The lid closes a switch box and carries its mains inlet. Datum: box centre, seam at z = 0.

- Box: 80 x 88 mm, 2.5 mm walls; pilots for 3.5 mm screws at (±35, ±39), in corner columns that reach 9.3 mm in from the outer faces, rounded 4.3 mm. Inside the front wall, a boss 5.8 mm wide at x = 0 nearly reaches the seam.
- Seam gasket: 1.8 mm high, 1.1 mm wide, with 2 mm pips, inside the screws.
- Inlet: foot 46.9 to 55.5 mm across at z = 9.5, over a 49 x 1.5 mm O-ring. Four 2.9 x 16 mm screws come from below, at radius 19 mm and -18, 54, 126 and 198 degrees. They cross a 7.1 mm spacer and need 6 mm of thread beyond it.
- Leads and a 22.6 mm rotor at (0, -10.7) pass through, as do a 6.5 mm earth pin at (0, 13.3) and the ends of two 9.3 mm terminal sleeves at (±12.6, 4.1).
- 150 N sideways, 62.3 mm above the seam.
- Outdoors, IP54; 400 V inside: insulating, self-extinguishing.
- 50,000 a year.

The lid must seal against box and inlet and carry the inlet's side load. I mould it in PC-ABS V0, which insulates and so needs no earth bond.

The seam groove is 1.4 mm deep, which squeezes the gasket by 22%. It is 1.7 mm wide, so the 2 mm pips hold the gasket during fitting. It passes inside the screws, which clamp solid plastic. A 1.5 mm tongue locates the lid, with a gap of 11.6 mm for the boss.

The inlet stands on a disc 3.8 mm thick, whose 1.15 mm groove squeezes the O-ring by 23%. Sinking the screw heads 1.3 mm leaves 16 - 2.5 - 7.1 = 6.4 mm of thread in the inlet. Four ears carry these screws; between them the opening stays free for rotor, earth pin, sleeves and leads.

Pushed toward a corner, the lid loads the opposite screw with up to 150 x 62.3 / 110 = 85 N.

The part in build123d (millimetres):

```python
"""Lid. The seam lies at z = 49, the underside of the box at z = 0."""

from math import cos, radians, sin, tan
from build123d import *

DRAFT = 0.6
PLAY = 0.2
CUT = Mode.SUBTRACT
CLEAR = 3.2
BOSS = 5.8
WIDTH, DEPTH, CORNER, WALL = 80, 88, 3.5, 2.5
SEAM, SCREW_SEAT, LEDGE, LID_TOP, DISC_TOP, DISC_UNDER = 49, 51.7, 52.7, 56.4, 58.5, 54.7
DISC_D, RECESS, SCREW_INSET = 63, 11.5, 5
CORNERS = [(i, j) for i in (-1, 1) for j in (-1, 1)]
LID_SCREWS = [(i * (WIDTH / 2 - SCREW_INSET), j * (DEPTH / 2 - SCREW_INSET)) for i, j in CORNERS]
LID_RIM = 4
LID_LIP = 1
TONGUE_H = 1.5
GROOVE_H = 1.4
COLUMN_R = 4.3
ORING_BORE = 49
ORING_GROOVE = 1.15
NECK_BORE = 46.6


def polar(r, angle):
    return r * cos(radians(angle)), r * sin(radians(angle))


EAR_ANGLES, EAR_SEAT = (-18, 54, 126, 198), 56
INLET_SCREWS = [polar(19, angle) for angle in EAR_ANGLES]


def block(w, h, r, z0, z1, at=((0, 0),), taper=DRAFT, mode=Mode.ADD, plane=Plane.XY):
    """Rounded rectangles at z0, narrowing by the draft toward z1."""
    with BuildSketch(plane.offset(z0)) as outline:
        with Locations(*at):
            RectangleRounded(w, h, r) if r else Rectangle(w, h)
    draw(outline.sketch, z1 - z0, taper, mode, plane)


def post(d, z0, z1, at=((0, 0),), taper=DRAFT, mode=Mode.ADD, plane=Plane.XY):
    """Circles at z0, narrowing by the draft toward z1."""
    with BuildSketch(plane.offset(z0)) as outline:
        with Locations(*at):
            Circle(d / 2)
    draw(outline.sketch, z1 - z0, taper, mode, plane)


def hole(d, z0, z1, at=((0, 0),), plane=Plane.XY):
    post(d, z0, z1, at, 0, CUT, plane)


def draw(sketch, height, taper=DRAFT, mode=Mode.ADD, plane=Plane.XY):
    """A sketch, extruded with draft."""
    way = plane.z_dir * (1 if height > 0 else -1)
    for face in sketch.faces():
        with BuildPart() as prism:
            extrude(face, abs(height), way)
            if taper:
                draft(prism.faces().filter_by(plane, reverse=True), Plane(face.center(), z_dir=way), taper)
        add(prism.part, mode=mode)


def room(inset, z):
    """The housing's outline so far inside, passing within the corner columns."""
    r = COLUMN_R + inset - WALL
    with BuildSketch(Plane.XY.offset(z)) as outline:
        Rectangle(WIDTH - 2 * inset, DEPTH - 2 * inset)
        with GridLocations(WIDTH, DEPTH, 2, 2):
            RectangleRounded(2 * (SCREW_INSET + r), 2 * (SCREW_INSET + r), r, mode=CUT)
    return outline.sketch


def seal_band(outer, inner, z0, z1, mode=Mode.ADD):
    """The gasket or its groove: it lies on the wall and passes inside the screws, which clamp through solid plastic."""
    with BuildSketch(Plane.XY.offset(z0)) as band:
        add(room(outer, 0))
        add(room(inner, 0), mode=CUT)
    extrude(band.sketch, z1 - z0, mode=mode)


with BuildPart() as lid:
    block(WIDTH, DEPTH, CORNER, SEAM, LEDGE)
    shrink = 2 * (LEDGE - SEAM) * tan(radians(DRAFT))
    with BuildSketch(Plane.XY.offset(LEDGE), mode=Mode.PRIVATE) as crown:  # recessed at the corners for the screws
        Rectangle(WIDTH - shrink, DEPTH - shrink)
        with GridLocations(WIDTH, DEPTH, 2, 2):
            RectangleRounded(2 * RECESS, 2 * RECESS, 4, mode=CUT)
        fillet([v for v in crown.vertices() if abs(v.X) > WIDTH / 2 - 1 or abs(v.Y) > DEPTH / 2 - 1], 2.5)
    draw(crown.sketch, LID_TOP - LEDGE, 3)
    fillet(lid.edges().group_by(Axis.Z)[-1], 1.8)
    post(DISC_D, LID_TOP, DISC_TOP, taper=3)
    fillet(lid.edges().group_by(Axis.Z)[-1], 0.6)
    with BuildSketch(Plane.XY.offset(SEAM)):
        Rectangle(WIDTH - 2 * LID_RIM, DEPTH - 2 * LID_RIM)
        with GridLocations(WIDTH, DEPTH, 2, 2):
            RectangleRounded(2 * (RECESS + WALL), 2 * (RECESS + WALL), 4 + WALL, mode=CUT)
    extrude(amount=LID_TOP - WALL - SEAM, taper=1, mode=CUT)
    post(DISC_D - 2 * WALL, LID_TOP - WALL, DISC_UNDER, mode=CUT)
    with BuildSketch(Plane.XY.offset(DISC_UNDER)) as opening:  # for the leads, with four screw ears
        Circle(NECK_BORE / 2 - 1)
        with Locations(*[polar(NECK_BORE / 2, angle) for angle in EAR_ANGLES]):
            Circle(8.5, mode=CUT)
        with Locations(*INLET_SCREWS):
            Circle(CLEAR / 2)
    draw(opening.sketch, DISC_TOP - DISC_UNDER, mode=CUT)
    hole(BOSS + PLAY, DISC_UNDER, EAR_SEAT, INLET_SCREWS)  # sunk heads let the screws reach deep into the shroud
    with BuildSketch(Plane.XY.offset(DISC_TOP)) as groove:  # for the O-ring
        Circle(ORING_BORE / 2 + 2)
        Circle(ORING_BORE / 2 - 0.1, mode=CUT)
    extrude(groove.sketch, -ORING_GROOVE, mode=CUT)
    seal_band(LID_LIP, WALL + PLAY, SEAM, SEAM + GROOVE_H, CUT)
    with BuildSketch(Plane.XY.offset(SEAM)) as tongue:  # locates the lid, broken for the switch's upper boss
        add(room(WALL + PLAY, 0))
        add(room(LID_RIM, 0), mode=CUT)
        Rectangle(2 * BOSS, DEPTH, mode=CUT)
    extrude(tongue.sketch, -TONGUE_H)
    hole(3.7, SEAM, LEDGE, LID_SCREWS)
    hole(7.2, SCREW_SEAT, LEDGE, LID_SCREWS)

result = lid.part
```
